The rear of a syringe pump chassis must be closed, so that nobody reaches from behind the moving plunger carriages, which extend 98 mm to each side of the middle. Two upright walls end in the rear plane, their middles 30.8 either side, with M3 threads 60 and 270 above the bench; floor and top plate leave heights 8 to 311 to cover, and the chassis may be 270 wide. An Ethernet jack 13.5 x 16.4 (width by height) stands 3 mm out of that plane, centred 16.3 to one side and 58 up, with a stop socket 7.25 x 9 at 19.4 and 75. Up to 13 W must leave as warm air; 30 are built a year.

This is a cover with no load, so thin flat sheet is enough: 5052-H32, 1.52 thick, cut by laser in one go with every hole. At that thickness the jack still stands 1.5 mm proud, and a cable's latch stays in reach.

It is 240 wide and 303 high. That passes the carriages by 22 mm on each side and stays inside the chassis's width. The corners have a 12 mm radius, since hands reach round here to plug cables in.

The two port openings are 1.5 mm larger than jack and socket in width and in height, which takes up the tolerances of board and walls.

Eight slots, 36 x 4, sit between the walls from 130 to 200 mm up, above the ports. Together they open about 1,100 mm² for the warm air.

Four 3.4 mm holes meet the walls' threads.

The part in build123d (millimetres):

```python
"""Back plate. It lies flat: x runs across from the chassis's middle, y is the height above the bench. Its inner face is at z = 0, and -z points to the rear."""

from build123d import *

THIN = 1.52
PLATE = 6.35
CLEAR = {2.5: 2.9, 3: 3.4, 4: 4.5, 5: 5.5}
FOOT_H = 8
BOARD = (78, 152)
BOARD_T = 1.6
BOARD_SPACER = 3
JACK = (16.4, 21.7, 13.5)
STOP_SOCKET, STOP_PORT = (9, 9.2, 7.25), 17  # 2-way header of 3.81 pitch, beside the jack
FLOOR_W, FLOOR_Y = 240, (8, 196.5)
WALL_TOP = 311
WALL_X = 34
WALL_MID = WALL_X - PLATE / 2
BACK_SCREWS = (60, 270)
VENT, VENT_Z = (36, 4), [130 + 10 * k for k in range(8)]
CHASSIS_BOARD = (FLOOR_Y[1] - BOARD[1] / 2, 58)


def done(part):
    """The finished solid, with its hole table."""
    solid = part.part
    solid.blank, solid.holes = getattr(part, "blank", solid), getattr(part, "holes", [])
    return solid


board_top = WALL_X - PLATE - BOARD_SPACER - BOARD_T
with BuildPart() as part:
    with BuildSketch():
        with Locations((0, (FOOT_H + WALL_TOP) / 2)):
            RectangleRounded(FLOOR_W, WALL_TOP - FOOT_H, 12)
        for port, (width, depth, height) in ((0, JACK), (STOP_PORT, STOP_SOCKET)):
            with Locations((board_top - height / 2, CHASSIS_BOARD[1] + port)):
                RectangleRounded(height + 1.5, width + 1.5, 0.8, mode=Mode.SUBTRACT)
        with Locations(*[(0, z) for z in VENT_Z]):
            SlotOverall(*VENT, mode=Mode.SUBTRACT)
        with Locations(*[(x, z) for x in (-WALL_MID, WALL_MID) for z in BACK_SCREWS]):
            Circle(CLEAR[3] / 2, mode=Mode.SUBTRACT)
    extrude(amount=-THIN)

result = done(part)
```
